A radio receiver has to be stowed in the narrow space between the two rear ducts of a quadcopter. Datum: axis of the rear column at the guard's top face, y to the rear, z up.

- Receiver: 3.4 × 11 × 18 mm, 0.7 g, wires and aerial lead at one short end. It goes in and out by hand.
- Column: 3.5 mm round, free from z 0 to 11. It can be fitted after the holder is on it.
- The ducts' lips come within 7 mm of each other at y 8.1.
- Below the guard's top, the space runs from y 4.2 to 18.35. The floor is at z -21.5.
- A circuit board on soft mounts reaches back to y -3.4 on the middle line and further beside the column, from z 5.5 to 7.1, and must not be touched.
- No loose fasteners. Strong vibration.
- 1,500 a year; soft materials can be moulded, not printed.

With no fasteners allowed, the piece must hold by its own spring, which suits moulded TPU. A collar with a 3.3 mm bore pushes over the 3.5 mm column, and a pocket behind it takes the receiver upright.

The 7 mm gap sets the width: 6 mm leaves 0.5 mm to each duct. The pocket runs from y 4.5 to 18 and hangs down to z -16, well off the floor. It is 3.2 mm wide at the bottom and widens by 0.6° a side, so it nips the lower 9.5 mm or so of the 3.4 mm receiver and lets the mould's core out. The top is open for the wires. Three windows in each side save material.

The collar is 7.6 mm high, but its front is cut away from z 4.5 up. The cut ends 0.8 mm ahead of the column's axis, so the board can move without touching. A full ring 4.5 mm high remains below.

The model, in FreeCAD:

```python
"""Receiver holder. z = 0 is the guard's top face; the column's axis stands at y = 25.5."""

import math

import FreeCAD as App
import Part
from FreeCAD import Vector

M2_HEAD_H = 2.0
COLUMN_R, TAIL_Y = 25.5, 47.7
COLUMN_L = 12.0
COLUMN_SEAT = 1.0
COLUMNS = [(COLUMN_R, 0), (-COLUMN_R, 0), (0, -COLUMN_R), (0, COLUMN_R), (0, TAIL_Y)]
BOTTOM_T = 1.5
INSIDE_H = 29.0
BOTTOM_Z = M2_HEAD_H
CRADLE_Z = BOTTOM_Z + BOTTOM_T
PLATE_Z = CRADLE_Z + INSIDE_H
COLUMN_Z = PLATE_Z - COLUMN_L
LIP_Z = COLUMN_Z + COLUMN_SEAT
COLLAR_D = 6.2
COLLAR_BORE = 3.3
HOLDER_W, HOLDER_Y, HOLDER_TOP, HOLDER_BOTTOM = 6.0, (30.0, 43.5), 7.6, -16.0
RECEIVER_T = 3.4
RECEIVER_W = 11.0
RECEIVER_Z = -14.5
POCKET_NIP, POCKET_DRAFT = 0.2, 0.6  # the pocket narrows until it grips the receiver
BOARD_T = 1.6
GROMMET_ABOVE = 3.9
BOARD_Z = PLATE_Z - GROMMET_ABOVE - BOARD_T


def rounded_rectangle(center, width, length, radius):
    x, y = width / 2 - radius, length / 2 - radius
    arcs = []
    for i, (dx, dy) in enumerate([(x, y), (-x, y), (-x, -y), (x, -y)]):
        arcs.append(Part.makeCircle(radius, center + Vector(dx, dy, 0), Vector(0, 0, 1), 90 * i, 90 * (i + 1)))
    edges = []
    for arc, following in zip(arcs, arcs[1:] + arcs[:1]):
        edges.append(arc)
        edges.append(Part.makeLine(arc.Vertexes[-1].Point, following.Vertexes[0].Point))
    return Part.Wire(edges)


def rounded_box(length, width, height, corner, axis, radius):
    """A box with its four edges along the axis rounded."""
    box = Part.makeBox(length, width, height, corner)
    edges = [e for e in box.Edges if abs((e.Vertexes[1].Point - e.Vertexes[0].Point).dot(axis)) > 1e-6]
    return box.makeFillet(radius, edges)


def receiver_pocket(depth):
    center = Vector(0, sum(HOLDER_Y) / 2, RECEIVER_Z)
    width = RECEIVER_T - POCKET_NIP
    grow = depth * math.tan(math.radians(POCKET_DRAFT))
    bottom = rounded_rectangle(center, width, RECEIVER_W, 0.4)
    top = rounded_rectangle(center + Vector(0, 0, depth), width + 2 * grow, RECEIVER_W + 2 * grow, 0.4 + grow)
    return Part.makeLoft([bottom, top], True, True)


middle, length = sum(HOLDER_Y) / 2, HOLDER_Y[1] - HOLDER_Y[0]
collar = Part.makeCylinder(COLLAR_D / 2, HOLDER_TOP, Vector(0, COLUMN_R, 0))
neck_w = HOLDER_W - 1.6
neck = Part.makeBox(neck_w, middle - COLUMN_R, HOLDER_TOP, Vector(-neck_w / 2, COLUMN_R, 0))
body = rounded_box(
    HOLDER_W, length, HOLDER_TOP - HOLDER_BOTTOM,
    Vector(-HOLDER_W / 2, HOLDER_Y[0], HOLDER_BOTTOM), Vector(0, 0, 1), 0.8,
)
holder = body.multiFuse([collar, neck]).removeSplitter()
holder = holder.cut(receiver_pocket(HOLDER_TOP - RECEIVER_Z))

for y, z in [(middle - 3.4, 1.5), (middle - 3.4, -5.5), (middle + 3.4, -5.5)]:
    window = rounded_box(
        2 * HOLDER_W, 3.2, 4.6,
        Vector(-HOLDER_W, y - 3.2 / 2, z - 4.6 / 2), Vector(1, 0, 0), 1,
    )
    holder = holder.cut(window)

# the board's corner floats clear of the collar
board_corner = Vector(-COLLAR_D / 2, COLUMN_R - 0.8 - COLLAR_D, BOARD_Z - LIP_Z - 1)
holder = holder.cut(Part.makeBox(COLLAR_D, COLLAR_D, HOLDER_TOP, board_corner))

x, y = COLUMNS[3]
bore = Part.makeCylinder(COLLAR_BORE / 2, HOLDER_TOP + 2, Vector(x, y, -1))
holder = holder.cut(bore)

result = holder.removeSplitter()
Part.show(result)
```
